- Holds the two thrust bearings of a small lead screw in their bore in an aluminium block, in a bench syringe pump.
- Datum: the screw's axis and the outer face of the bearings. Outer rings 17 mm outside diameter, inner ring 9.2 mm; the screw passes out through this part at 8 mm diameter, turning at up to 30 rpm.
- A shim leaves the outer rings 0.01 to 0.06 mm proud of the floor that the part lands on. It must clamp them and never touch the inner ring.
- Screw thrust pulls the bearings against it: 330 N in service, 540 N when the motor stalls.
- The block can be recessed for it by up to 5 mm and tapped beside the bearings. Nothing may stand proud of the block's face.
- Room from the axis: 22 mm to each side, 12 mm up, 11 mm down to a deck.
- 400 a year.

The deck leaves little height but there is width, so I make a strip with one screw each side instead of a round flange: 36 × 19 mm, screws 26 mm apart. It is S355 plate, 4 mm thick, laser cut, then drilled and countersunk in a jig and zinc plated. Countersunk M3 heads keep the face flush.

The bore is 8.5 mm, 0.25 mm clear of the screw all round. On the bearing side it opens to 11 mm, so the cap stays clear of the inner ring.

At stall each screw holds 270 N. The ring's push acts about 8.5 mm inside it, so the middle sees 2,300 N mm. Counting only the 8 mm of width left beside the relief, that is 2,300 / 21.3 mm³, about 110 MPa, under a third of yield. The nip bends the cap too, and comes on top; I want the 0.06 mm end of it tested.

The model, in build123d:

```python
"""Bearing cap."""

from build123d import *

CLEAR = {3: 3.4, 4: 4.5}
CAP_W = 36
CAP_H = 19
CAP_T = 4
CAP_R = 3.5
CAP_BORE = 8.5
CAP_BOLT = 13
CAP_SINK = 6.9
CAP_RELIEF = 11


def underside(places):
    return [Location((x, y, 0), (180, 0, 0)) for x, y in places]


with BuildPart() as cap:
    with BuildSketch():
        RectangleRounded(CAP_W, CAP_H, CAP_R)
    extrude(amount=CAP_T)
    with Locations(*underside([(0, 0)])):
        CounterSinkHole(CAP_BORE / 2, CAP_RELIEF / 2, CAP_T, 90)
    with Locations((0, 0, CAP_T)), GridLocations(2 * CAP_BOLT, 0, 2, 1):
        CounterSinkHole(CLEAR[3] / 2, CAP_SINK / 2, CAP_T, 90)

result = cap.part
```
